Removable cabinet panels need something to stand on while their latches are turned. Two of these, fixed inside each panel, hook it over a fixed strip. Datum: the strip's top edge, y up, z inward from the panel's inner face.
- The strip is 4 thick and 25 high; its front lies at z 18.5 and its back at 22.5.
- Two M3 x 5 screws come through the 1.5 mm panel at y 15, 17 apart. There is no access for a nut.
- The panel tilts 3° about its foot, then comes free when lifted 15.
- It must not slip off the strip when a latch is left open.
- Load on each: 50 N, and 150 N when the panel is dropped into place.
- 960 a year.

It has to reach from the panel over the strip and down behind it, which is a Z in one piece of sheet. I cut S235, 3 thick and 30 wide, by laser and fold it twice.

The first leg lies on the panel and rises 30. Its two M3 threads are tapped straight through the 3 mm, six turns each, so no nut is needed. The web rests on the strip's top edge. The lip hangs 13 below that edge, so a lift of 15 frees it but a knock doesn't. Between lip and strip I leave 3; without that play the panel couldn't tilt.

When the panel is dropped in, 150 N acts on the strip's middle, 19 from the middle of the panel leg: 150 x 19 / 45 mm³ = 63 MPa, far below yield. Powder coat finishes it, with both threads plugged, since a coat of 0.06 or more on their flanks would jam an M3 screw.

CAD program (build123d, mm):

```python
"""Panel rest. Folded to a Z: one leg on the panel, a web on the strip's edge, and a lip down behind the strip."""

import math
from collections import namedtuple
from build123d import *

SKIN = 1.5
PAN_DEPTH = 20
STRIP_T = 4
REST_SCREWS = 17
REST = 30
REST_T = 3
REST_LIP = 13
REST_PLAY = 3
PITCH = {3: 0.5, 4: 0.7, 5: 0.8, 6: 1, 8: 1.25, 10: 1.5, 12: 1.75, 20: 2.5}  # ISO 261
CLEAR = {3: 3.4, 4: 4.5, 5: 5.5, 6: 6.6, 8: 9, 10: 11}  # ISO 273
X, Y, Z = Vector(1, 0, 0), Vector(0, 1, 0), Vector(0, 0, 1)
FLIP = Rot(180, 0, 0)
Bore = namedtuple("Bore", "at d depth kind", defaults=("drill",))


def sin(degrees):
    return math.sin(math.radians(degrees))


def cos(degrees):
    return math.cos(math.radians(degrees))


def frame(origin, z_dir, x_dir=None):
    return Plane(origin=tuple(origin), x_dir=None if x_dir is None else tuple(x_dir), z_dir=tuple(z_dir)).location


def bores(places, d, depth, kind="drill"):
    return [Bore(place, d, depth, kind) for place in places]


TAP_ROOM = {"blind": 2, "shallow": 1.5}  # pitches that a blind hole is drilled beyond the tap's tip


def pilot_depth(hole):
    return hole.depth + TAP_ROOM[hole.kind] * PITCH[hole.d]


def sink_d(d):
    return 2.24 * d + 0.6  # ISO 10642, with the head 0.3 under the face


def drill(holes):
    """Cuts the holes into the piece that is being built."""
    for d, depth, kind in dict.fromkeys(hole[1:] for hole in holes):
        if kind == "sunk":
            shape = [(sink_d(d) + 2, 1), (CLEAR[d], (CLEAR[d] - sink_d(d)) / 2), (CLEAR[d], -depth)]
        elif kind in TAP_ROOM:
            shape = [(d, 1), (d, -depth), (d - PITCH[d], -depth), (d - PITCH[d], -pilot_depth(Bore(None, d, depth, kind)))]
        else:
            shape = [(d, 0), (d, -depth)]
        cutter = turned((0, shape[0][1]), *shape, (0, shape[-1][1]))
        with Locations(*[hole.at for hole in holes if hole[1:] == (d, depth, kind)]):
            add(cutter, mode=Mode.SUBTRACT)


def turned(*points, holes=()):
    """A round piece from its half section, given as (diameter, z), or (diameter, z, chamfer)."""
    outline = []
    for before, (d, z, *size), after in zip(points[-1:] + points[:-1], points, points[1:] + points[:1]):
        here = Vector(d / 2, z)
        outline += [here + (Vector(p[0] / 2, p[1]) - here).normalized() * size[0] for p in (before, after)] if size else [here]
    with BuildPart() as piece:
        with BuildSketch(Plane.XZ):
            with BuildLine():
                Polyline(*outline, close=True)
            make_face()
        revolve(axis=Axis.Z)
        drill(holes)
    return piece.part


def block(x, y, z, mode=Mode.ADD):
    """A box between two values on each axis."""
    with Locations((sum(x) / 2, sum(y) / 2, sum(z) / 2)):
        Box(abs(x[1] - x[0]), abs(y[1] - y[0]), abs(z[1] - z[0]), mode=mode)


def flange(at, outward, length, leg, thick, bend=90):
    """A flange that rises from the edge of a sheet on z = 0: a bend with one thickness of radius inside, and a straight leg."""
    with BuildPart() as piece:
        with BuildSketch(Plane(origin=tuple(at), x_dir=tuple(outward), z_dir=tuple(outward.cross(Z)))):
            with BuildLine():
                outer = CenterArc((0, 2 * thick), 2 * thick, -90, bend)
                inner = CenterArc((0, 2 * thick), thick, -90, bend)
                run = Vector(cos(bend), sin(bend)) * leg
                Polyline(outer @ 1, outer @ 1 + run, inner @ 1 + run, inner @ 1)
                Line(outer @ 0, inner @ 0)
            make_face()
        extrude(amount=length / 2, both=True)
    return piece.part


REST_PLACES = [Pos(side * REST_SCREWS / 2, 15) * FLIP for side in (-1, 1)]


def panel_rest_holes():
    return bores(REST_PLACES, 3, REST_T, "tap")


back = PAN_DEPTH + STRIP_T + REST_PLAY - SKIN - REST_T
with BuildPart() as rest:
    block((-REST / 2, REST / 2), (0, REST_T), (2 * REST_T, back))
    add(frame((0, 0, 2 * REST_T), Y, X) * flange(Vector(), Y, REST, REST - 2 * REST_T, REST_T))
    add(frame((0, REST_T, back), -Y, X) * flange(Vector(), Y, REST, REST_LIP - REST_T, REST_T))
    drill(panel_rest_holes())

result = rest.part
```
